Keep a faucet's spray housing seated in its open tray. Datum: midway between two screws, at the housing's top; x outward, y right, z up, in mm.
- Housing rim at z 0, 1.8 wide, outline x 6.2 to 43.8, y ±33. A water duct rises through it to z 1.8, from y -24 to -3, ending at x 32.
- Bosses at x 0, y ±30.5, 10.5 across, tops at z -0.4, tapped M4 with 90 degree countersinks 9 wide. Screws: countersunk M4 x 8.
- Tray: side walls at y ±38, front wall at x 45.9. The front wall has a slot from z -0.1 to 1.1, 12 wide and 1.6 deep; no screw fits there.
- With clogged nozzles at 10 bar the housing's rear edge lifts with about 25 N.
- Splashed, and visible from above.
- 8,000 a year; removable for service.

Only a thin, stiff, rustproof part fits here, so it is 1 mm stainless 304 sheet, blanked and then dimpled.

The outline is 68 mm wide and covers the housing's rim on both sides and in front. A large notch, open at the rear, clears the duct by 3.5 mm on its near side, but only by 0.3 mm where the ear round the near screw bulges into it, and leaves a 6.5 mm band in front.

The front is held without a screw: a tongue 7 mm wide reaches to x 46.7, which puts it 0.8 mm into the wall's slot. The plate is tilted in, tongue first, and then screwed at the rear, close to the edge that lifts.

A 1 mm sheet is too thin for a cut countersink of 2.25 mm. The sheet is therefore pressed down into dimples, which nest in the bosses' countersinks and take the screw heads. The ears round them are 12.4 mm across.

The part in CadQuery (millimetres):

```python
"""Hold-down plate."""

from math import radians, tan
import cadquery as cq

SIDES = (-1, 1)
HOLD_Y = 30.5
HOLD_T = 1
HOLD_L, HOLD_W, HOLD_EAR_D = 44.5, 68, 12.4
NOTCH_X, NOTCH_NEAR, NOTCH_FAR, NOTCH_TIP = 38, -27.5, 24.5, 3
TONGUE_W, TONGUE_X = 7, 46.7
CSK_D = 9
M4_CLEAR = 4.5

half = HOLD_W / 2
screws = [(0, side * HOLD_Y) for side in SIDES]

plate = (
    cq.Workplane("XY")
    .polyline([
        (0, -half), (HOLD_L, -half), (HOLD_L, -TONGUE_W / 2), (TONGUE_X, -TONGUE_W / 2),
        (TONGUE_X, TONGUE_W / 2), (HOLD_L, TONGUE_W / 2), (HOLD_L, half), (0, half),
        (0, NOTCH_FAR + 1.5), (NOTCH_X, NOTCH_TIP), (NOTCH_X, NOTCH_NEAR), (0, NOTCH_NEAR),
    ])
    .close()
    .extrude(HOLD_T)
    .edges("|Z")
    .filter(lambda e: e.Center().x > 1 and abs(e.Center().y) > TONGUE_W)
    .fillet(4)
)

ears = cq.Workplane("XY").pushPoints(screws).circle(HOLD_EAR_D / 2).extrude(HOLD_T)
plate = (
    plate.union(ears)
    .edges("|Z")
    .filter(lambda e: abs(e.Center().y) < TONGUE_W or 0 < e.Center().x < HOLD_EAR_D / 2 - 0.1)
    .fillet(0.8)
)

# The dimples' undersides, one sheet thickness under the cones that the screws' heads lie in.
depth, grow = (CSK_D - M4_CLEAR) / 2, HOLD_T * tan(radians(22.5))
dimples = (
    cq.Workplane("XY")
    .workplane(invert=True)
    .pushPoints(screws)
    .circle(CSK_D / 2 + grow)
    .extrude(depth, taper=45)
)

result = (
    plate.union(dimples)
    .copyWorkplane(cq.Workplane("XY", origin=(0, 0, HOLD_T)))
    .pushPoints(screws)
    .cskHole(M4_CLEAR, CSK_D, 90)
)
```
